Design the clamp that pulls a transformer's lid down onto its gasket. There are 34 round the rim, so 40,800 a year, outdoors for decades.

Measure from the bolt's axis, and down from the lid's underside. An M10 bolt comes through the lid, ends 35 down and carries a square nut 16 wide and 8 thick. The lid reaches 20 outward. The tank's flange has no holes; its edge is 18 inward and its underside 11 down once the lid is seated. The gasket lies 24 to 32 inward, above the flange, and the tank's wall is 55 inward. At some bolts, lashing bars pass about 17 to either side.

The fitter has one spanner, on top, so neither clamp nor nut may turn. He tightens to 12 N m, about 6 kN.

The clamp is a U round the bolt, bent from 3 mm strip standing on edge. Its heel presses up on the lid and its two toes hook under the flange. At 40,800 a year it earns a progressive die, and S235 takes the bends.

The toes reach 34 inward, so they pull right under the gasket. Their shoulders stand 0.5 off the flange's edge, which stops the clamp turning. Notches 16.4 wide in both legs hold the nut. The legs are 11 apart inside, to pass the bolt, and 17 outside, so the nut bears on both.

Only the heel, 9 to 19 outward, touches the lid. Further in, the clamp stands 1.5 clear, so it can always draw further.

The toes get 6 × 14 / 40 = 2.1 kN. At the bolt the legs are 20.5 high: 2,100 × 26 / 420 = 130 MPa. Small reliefs in the corners let nut and flange lie close. Yellow zinc wouldn't protect it for decades: it is some 10 µm thick, and the weather takes about 1 µm a year. So the clamp is hot-dip galvanised after bending, about 55 µm. The notches, then 16.3 wide, still take the nut.

CAD program (FreeCAD, mm):

```python
"""Rim clamp. A U round the bolt, its heel on the cover and its toes under the flange. The flange's edge keeps it from turning, and its notches the nut."""

import FreeCAD as App
import Part
from FreeCAD import Vector

HEX = {5: (8, 3.5, 4.7), 6: (10, 4, 5.2), 8: (13, 5.3, 6.8), 10: (16, 6.4, 8.4), 12: (18, 7.5, 10.8), 16: (24, 10, 14.8)}  # flats, head, nut
FLANGE_R, FLANGE_T = 232, 5
COVER_Z = 1068
COVER_T = 5
RIM_BOLT_R = 250
RIM_GASKET_GAP = 6
RIM_TOE_Y, RIM_NOTCH_W, RIM_NOTCH_R = FLANGE_R + 0.5 - RIM_BOLT_R, HEX[10][0] + 0.4, 1.5  # bare steel: galvanising takes 0.1 off a notch's width
RIM_HEEL_Y, RIM_DRAW = 9, 1.5  # inside its heel a clamp stands clear of the cover, so that it can always draw further
RIM_CLAMP_T, RIM_CLAMP_W, RIM_CLAMP_H, RIM_CLAMP_OUT, RIM_CLAMP_IN, RIM_NUT_DOWN = 3, 17, 29, 19, 34, 22
CEILING_Z = COVER_Z - COVER_T
FLANGE_Z = CEILING_Z - RIM_GASKET_GAP - FLANGE_T


def rounded_block(width, out, radius):
    """A block as high as the clamp, from the toes' ends to y = out, where its two upright edges are rounded."""
    block = Part.makeBox(width, RIM_CLAMP_IN + out, RIM_CLAMP_H, Vector(-width / 2, -RIM_CLAMP_IN, -RIM_CLAMP_H))
    corners = [e for e in block.Edges
               if abs(e.CenterOfMass.y - out) < 1e-6 and abs(e.CenterOfMass.z + RIM_CLAMP_H / 2) < 1e-6]
    return block.makeFillet(radius, corners)


def rim_clamp_side():
    """A clamp seen from the side. The corners of its notches are relieved, so that nut and flange can lie close."""
    toe_z = FLANGE_Z - CEILING_Z
    notch_y, r = RIM_NOTCH_W / 2, RIM_NOTCH_R

    def lines(*points):
        return Part.makePolygon([Vector(0, y, z) for y, z in points]).Edges

    def relief(y, z, height):
        return [Part.Arc(Vector(0, y - r, z), Vector(0, y, z + height), Vector(0, y + r, z)).toShape()]

    edges = lines((-notch_y + 2 * r, -RIM_NUT_DOWN), (notch_y - 2 * r, -RIM_NUT_DOWN))
    edges += relief(notch_y - r, -RIM_NUT_DOWN, r)
    edges += lines((notch_y, -RIM_NUT_DOWN), (notch_y, -RIM_CLAMP_H), (RIM_CLAMP_OUT, -RIM_CLAMP_H), (RIM_CLAMP_OUT, 0),
                   (RIM_HEEL_Y, 0), (RIM_HEEL_Y - 2 * RIM_DRAW, -RIM_DRAW), (RIM_TOE_Y, -RIM_DRAW), (RIM_TOE_Y, toe_z))
    edges += relief(RIM_TOE_Y - r, toe_z, -r)
    edges += lines((RIM_TOE_Y - 2 * r, toe_z), (-RIM_CLAMP_IN, toe_z), (-RIM_CLAMP_IN, -RIM_CLAMP_H),
                   (-notch_y, -RIM_CLAMP_H), (-notch_y, -RIM_NUT_DOWN))
    edges += relief(-notch_y + r, -RIM_NUT_DOWN, r)
    return Part.Face(Part.Wire(edges))


outside = rounded_block(RIM_CLAMP_W, RIM_CLAMP_OUT, 2 * RIM_CLAMP_T)
inside = rounded_block(RIM_CLAMP_W - 2 * RIM_CLAMP_T, RIM_CLAMP_OUT - RIM_CLAMP_T, RIM_CLAMP_T)
side = rim_clamp_side().translated(Vector(-RIM_CLAMP_W, 0, 0)).extrude(Vector(2 * RIM_CLAMP_W, 0, 0))

result = outside.cut(inside).common(side).removeSplitter()
Part.show(result)
```
